A removable winch handle is locked by a square plate under its drive, which a thumb lever on top turns through 22.5 degrees. The shaft between them has to do the following, with heights measured up from the drive's end face.
- Run freely in a 6 mm bore from 0 to 29.5 mm, in salt water, with no care but rinsing.
- Carry the plate, 2 mm thick with a 4.2 mm square hole (corners R1), its top face at -0.5, without letting it turn on the shaft.
- Enter the lever's blind 5.95 mm bore, which ends at 48.6 mm, and take a 2 mm cross pin at 45.6 mm. The pin's axis lies 22.5 degrees off the square to the plate's hole.
- Pass a 200 N pull from plate to pin.
- It goes in from below, with the plate already on.

We need 20,000 a year.

I use 316 stainless, for the salt and because it is ductile enough to rivet. The shaft is 5.8 mm in diameter, which leaves 0.2 mm in the drive's bore so that salt rinses out.

Its lower end steps down to a 4.2 mm square, 2 mm long, which keys the plate. The square is 5.1 mm over its rounded corners, so the round shaft leaves a small shoulder above the plate. Below, the end is riveted over to a head 7 mm across and 1.2 mm high, which takes the pull.

The top ends at 48.6 mm, so the shaft bottoms in the lever with the cross holes level, and its edge is rounded to enter. At the cross hole about 15 mm² of steel is left, which is 13 MPa at 200 N. Cold forming from wire suits the square; the hole is drilled afterwards, and the head is riveted once the plate is on.

The part in OpenSCAD (millimetres):

```openscad
// Lock shaft, upright; z = 0 is the underside of the rivet head, 3.7 mm below the drive's end face.

$fn = 96;

DRIVE_L = 22;
SWING = 22.5; // half a spline pitch, from locked to lined up
PLATE_T = 2;
LOCK_PLAY = 0.5; // along the shaft
SHAFT_D = 5.8;
KEY_AF = 4.2; // square that keys the plate
KEY_R = 1;
RIVET_D = 7;
RIVET_H = 1.2;
RIVET_R = 1;
PIN_D = 2;
PIN_UP = 5.6;
OVER_PIN = 3;
DRIVE_Z = RIVET_H + PLATE_T + LOCK_PLAY;
SEAT_Z = DRIVE_Z + DRIVE_L; // rests on the winch top
HEAD_H = 17.5;
HEAD_Z = SEAT_Z + HEAD_H;
LEVER_Z = HEAD_Z + LOCK_PLAY;
CHAMFER = 0.5;
TOP_Z = LEVER_Z + PIN_UP + OVER_PIN;
eps = 0.01;

// cylinder on z = 0 with its lower edge rounded
module rounded_cylinder(d, h, r) {
    rotate_extrude()
        polygon([
            [0, 0],
            for (a = [-90 : 360 / $fn : 0]) [d / 2 - r + r * cos(a), r + r * sin(a)],
            [d / 2, h],
            [0, h]
        ]);
}

module rivet() {
    rounded_cylinder(RIVET_D, RIVET_H, RIVET_R);
}

// runs eps into the rivet and the shaft
module key() {
    translate([0, 0, RIVET_H - eps])
        linear_extrude(PLATE_T + 2 * eps)
            offset(r = KEY_R)
                square(KEY_AF - 2 * KEY_R, center = true);
}

module shaft() {
    translate([0, 0, TOP_Z])
        mirror([0, 0, 1])
            rounded_cylinder(SHAFT_D, TOP_Z - RIVET_H - PLATE_T, CHAMFER);
}

module pin() {
    translate([0, 0, LEVER_Z + PIN_UP])
        rotate([90, 0, SWING])
            cylinder(d = PIN_D, h = 2 * SHAFT_D, center = true);
}

difference() {
    union() {
        rivet();
        key();
        shaft();
    }
    pin();
}
```
